When a palletizing arm overruns its shoulder's range, a crash damper on the arm strikes a lug on the turret. Between them belongs a hard face whose height the fitter can set.

- One at each end of the range: 600 a year.
- Lug: iron, proof stress 320 MPa, flat, 48 mm wide, with an M8 thread 20 deep square to it.
- Damper: a flat steel end, 56 mm across, that lands square and centred.
- At the end of the range the damper's face stands about 27 mm from the lug. The gap left must come to 2 mm, though castings scatter.
- Force: 160 kN, straight down, while the damper folds.
- It must survive the crash without a dent; the damper is what gets replaced.

The force is pure compression, so a plain disc does: 40 across and 25 high, which leaves the 2 mm gap.

The top face is smallest, 38 mm inside its chamfer less the 14 mm counterbore: 980 mm², or 163 MPa. Below, it presses on the iron with about 141 MPa, well under 320. The damper's end overhangs the disc by 8 mm all round, so the blow crowds toward the disc's rim: on the outer 3 mm of the face alone it would be 485 MPa. 42CrMo4, hardened to about 40 HRC and blackened, yields only near 1100 MPa, so face and rim stay flat.

One M8 screw through the middle only holds it in place, since the blow comes straight. The counterbore is 11 deep, so the 8 mm head stays 3 mm below the struck face, with 14 mm of steel under it.

For the gap, the fitter grinds the underside or shims it. The underside is a plain ring, quick to grind, and the hardened top stays as made.

CAD program (build123d, mm):

```python
"""Stop anvil."""

import math
from functools import cache
from build123d import *

CLEARANCE = {3: 3.4, 4: 4.5, 5: 5.5, 6: 6.6, 8: 9, 10: 11, 12: 13.5, 16: 17.5, 20: 22}
COUNTERBORE = {6: 11, 8: 14, 10: 18, 12: 20, 16: 26, 20: 33}


def outline(corners):
    """A face inside corners (x, y) or (x, y, radius)."""
    points = [Vector(c[0], c[1]) for c in corners]
    arcs = []
    for k, (corner, here) in enumerate(zip(corners, points)):
        back, on = (points[k - 1] - here).normalized(), (points[(k + 1) % len(points)] - here).normalized()
        radius, half = corner[2] if len(corner) > 2 else 0, math.radians(back.get_angle(on)) / 2
        reach = radius / math.tan(half)
        arcs.append((here + back * reach, here + (back + on).normalized() * (radius / math.sin(half) - radius), here + on * reach) if radius else (here, None, here))
    with BuildSketch() as sketch:
        with BuildLine():
            for (start, middle, end), following in zip(arcs, arcs[1:] + arcs[:1]):
                if middle:
                    ThreePointArc(start, middle, end)
                Line(end, following[0])
        make_face()
    face = sketch.face()
    return face if face.normal_at().Z > 0 else -face


ANVIL = (40, 25)


def section(*corners):
    """Corners (diameter, height) or (diameter, height, chamfer) of a turned piece, as corners (radius, height)."""
    points = [Vector(c[0] / 2, c[1]) for c in corners]
    ends = []
    for k, (corner, here) in enumerate(zip(corners, points)):
        ends += [here + (other - here).normalized() * corner[2] for other in (points[k - 1], points[(k + 1) % len(points)])] if corner[2:] else [here]
    return [(round(p.X, 4), round(p.Y, 4)) for p in ends]


def spin(corners):
    """Adds a section, turned about z, to the part being built."""
    revolve(Plane.XZ * outline(corners), axis=Axis.Z)


ANVIL_SEAT = ANVIL[1] - 11  # the screw's head stays under the face that the damper meets
ANVIL_SECTION = section((CLEARANCE[8], 0), (ANVIL[0], 0, 0.5), (*ANVIL, 1), (COUNTERBORE[8], ANVIL[1]), (COUNTERBORE[8], ANVIL_SEAT), (CLEARANCE[8], ANVIL_SEAT))


@cache
def make_stop_anvil():
    with BuildPart() as part:
        spin(ANVIL_SECTION)
    return part.part


result = make_stop_anvil()
```
